People work beside this printer and look in through its doors, so the right leaf needs a clear window that keeps them from hot and moving parts and survives a knock; 40 are needed a year. Measured from the lower corner at the leaf's free edge, the opening runs from 50.5 to 796.5 mm across and from 12 to 1704 mm up, in a 2 mm aluminium face with a flange along the bottom whose upper side is at 2 mm. Behind the face there is room between two stiffening tubes, from 32 to 823.5 mm across, and up to 1736 mm in height, but the door's catch fittings begin 9 mm behind the leaf's front, and the window may warm by 25 K.

A window that guards people and gets knocked should not shatter, so it is polycarbonate, routed from flat sheet with its film on. That needs no tool for 40 a year.

The thickness follows from the door's depth. Of the 9 mm in front of the catch fittings, the leaf takes 2 mm and an elastic glazing tape another 2 mm. A 4 mm pane leaves 1 mm free.

The pane measures 776 x 1717 mm. It laps the border by 15 mm at the sides and top, which gives the tape its width. At the foot it laps by 10 mm and so stands on the leaf's flange: its 6.4 kg rest on metal, and the tape doesn't creep under them.

Over 25 K it grows more than the aluminium, by 1717 mm x 25 x 0.000042 = 1.8 mm. The tape gives by that much, where screws through the pane would strain it. The corners have a 6 mm radius.

The model, in FreeCAD:

```python
"""Right pane.

The origin is the middle of the leaf, 422.75 mm across and 876 mm up from the lower corner at its free edge.
x runs toward the hinges, y up, and z from the pane's back toward the leaf's face.
"""

import FreeCAD as App
import Part
from FreeCAD import Vector

SIZE = 2000
HALF = SIZE / 2
FLOOR_GAP = 40
PROFILE_H = 100
INNER = HALF - PROFILE_H
SILL, LINTEL = FLOOR_GAP + PROFILE_H, SIZE - PROFILE_H
MID_Z = (SILL + LINTEL) / 2
JAMB_W = 50
DOOR_GAP = 3
DOOR_W = INNER - JAMB_W - 1.5 * DOOR_GAP
DOOR_X = (DOOR_GAP + DOOR_W) / 2
WINDOW_X, WINDOW_Z, WINDOW_R = (52, 798), (156, 1848), 6
PANE_T = 4
PANE_LAPS = (15, 10)

lap, foot = PANE_LAPS
near, far = WINDOW_X[0] - lap, WINDOW_X[1] + lap
low, high = WINDOW_Z[0] - foot, WINDOW_Z[1] + lap

pane = Part.makeBox(far - near, high - low, PANE_T, Vector(near - DOOR_X, low - MID_Z, 0))
corners = [e for e in pane.Edges if e.BoundBox.ZLength > PANE_T / 2]
pane = pane.makeFillet(WINDOW_R, corners)

result = pane
Part.show(result)
```
